A thin bar with a weight at each end steadies a model helicopter's rotor. This is the heavy inside of one weight.

- The bar is 1.6 mm steel. Its M1.6 x 0.35 thread runs from 98 to 104 mm from the rotor's axis, and the weight's inner face lies at 99 mm. Threadlocker holds the weight there.
- A plastic sleeve, 11.5 mm in diameter and 17.5 mm long from that same face, surrounds the core and closes its outer end. It needs at least 1 mm of thickness everywhere.
- Core mass between 4 and 5.5 g.
- Speed up to 2,000 rpm. The sleeve weighs about 1.3 g and must not fly off.
- Knocks on furniture are normal.
- Two go into each helicopter: 40,000 a year.

Mass in a small space asks for a dense metal that machines well. Brass C360, 7 mm in diameter and 15.5 mm long, weighs about 4.6 g. That leaves over 2 mm of plastic round it and 2 mm at the end.

The M1.6 thread is 6 mm deep. The bar enters by 5 mm, so it never bottoms before the weight is in place. At 2,000 rpm core and sleeve pull 0.0059 x 0.107 x 209² = 28 N, about 22 MPa in the bar's thread. The weight tightens against nothing, neither a shoulder nor the end of its hole, so it must never be fitted without threadlocker: it could unscrew and fly off.

The sleeve alone pulls 6 N outward. A groove 3 mm wide, cut down to 5.8 mm, keys it: the shoulder has 12 mm², so the plastic sees 0.5 MPa. The groove starts 9 mm in, beyond the end of the threaded hole, so it doesn't thin the wall there.

Outside and groove are turned from bar in one chucking, and the hole is then tapped.

The part in CadQuery (millimetres):

```python
"""Weight core. Its inner face, 99 mm from the rotor's axis, lies on z = 0; z runs outward along the bar."""

import cadquery as cq

m16 = 1.6
flybar_thread = 6
core_d = 7
core_l = 15.5
core_groove = (5.8, 9, 12)
edge = 0.3
core_outline = [(core_d / 2, 0), (core_d / 2, core_groove[1]), (core_groove[0] / 2, core_groove[1]), (core_groove[0] / 2, core_groove[2]),
                (core_d / 2, core_groove[2]), (core_d / 2, core_l - 0.6), (core_d / 2 - edge, core_l)]


def section(outline):
    """Half of a turned piece, for revolving about z."""
    inside = [(0, outline[0][1]), (0, outline[-1][1])]
    return cq.Workplane("XZ").polyline(outline + inside[::-1]).close()


core = (
    section(core_outline)
    .revolve(360, (0, 0), (0, 1))
    .cut(cq.Workplane("XY").circle(m16 / 2).extrude(flybar_thread))
)

result = core
```
